On a remote-controlled mower a linear actuator lifts the cutting deck. Its fixed end needs a support that reaches in from the right side plate.

Datum: the centre of the actuator's fixed pin, in the rod's middle plane.
- Side plate's inner face: 101 mm to the right.
- Two ears, 6 mm thick with 23 mm between them, hold the pin. Their roots end on a flat face 26.5 mm behind it.
- An upright against the plate, 35 mm fore and aft and 25 mm deep, ends 9.5 mm below the pin. Its middle is 44 mm behind the pin.
- Load: 1,500 N along the rod, 1,800 N at peak, nearly level and to the rear.
- The engine's tank comes within 150 mm of the plate.
- Outdoors, with engine vibration. 500 a year.

This is a short cantilever with its load 101 mm from the plate. The peak moment is 1,800 × 101 = 182 N m. A 35 × 35 × 2.5 mm square tube, with its rounded corners, has a section modulus of 3,110 mm³, so the stress at the plate is 58 MPa even if the upright took nothing. S235 is ample and welds without fuss.

Square tube also gives the ears a flat front face, and its 35 mm width sits exactly on the upright. The ears' far side lies 118.5 mm from the plate. I cut the tube to 127 mm, which leaves 8.5 mm for the weld there and over 20 mm to the tank.

Two square saw cuts make the whole part. It has no holes, and is powder coated with the frame after welding.

The part in FreeCAD (millimetres):

```python
"""Anchor post. x runs along the tube, to the right on the mower, and z is up.

The origin is the tube's middle: 37.5 mm to the right of the pin's centre, 44 mm behind it and 8 mm above it.
"""

import FreeCAD as App
import Part
from FreeCAD import Vector

INNER = 306  # half the width between the side plates
STUB = 35
STUB_WALL = 2.5
LIFT_ACTUATOR_Y = 205
ANCHOR_L = INNER - LIFT_ACTUATOR_Y + 26


def rounded_bar(length, w, h, r):
    """A solid bar along x, centred on the origin, with its long edges rounded."""
    bar = Part.makeBox(length, w, h, Vector(-length / 2, -w / 2, -h / 2))
    return bar.makeFillet(r, [e for e in bar.Edges if e.BoundBox.XLength > length / 2])


def box_section(length, w, h, wall):
    """A hollow steel tube that lies along x."""
    outside = rounded_bar(length, w, h, 1.5 * wall)
    inside = rounded_bar(length, w - 2 * wall, h - 2 * wall, 0.5 * wall)
    return outside.cut(inside)


post = box_section(ANCHOR_L, STUB, STUB, STUB_WALL)

result = post
Part.show(result)
```
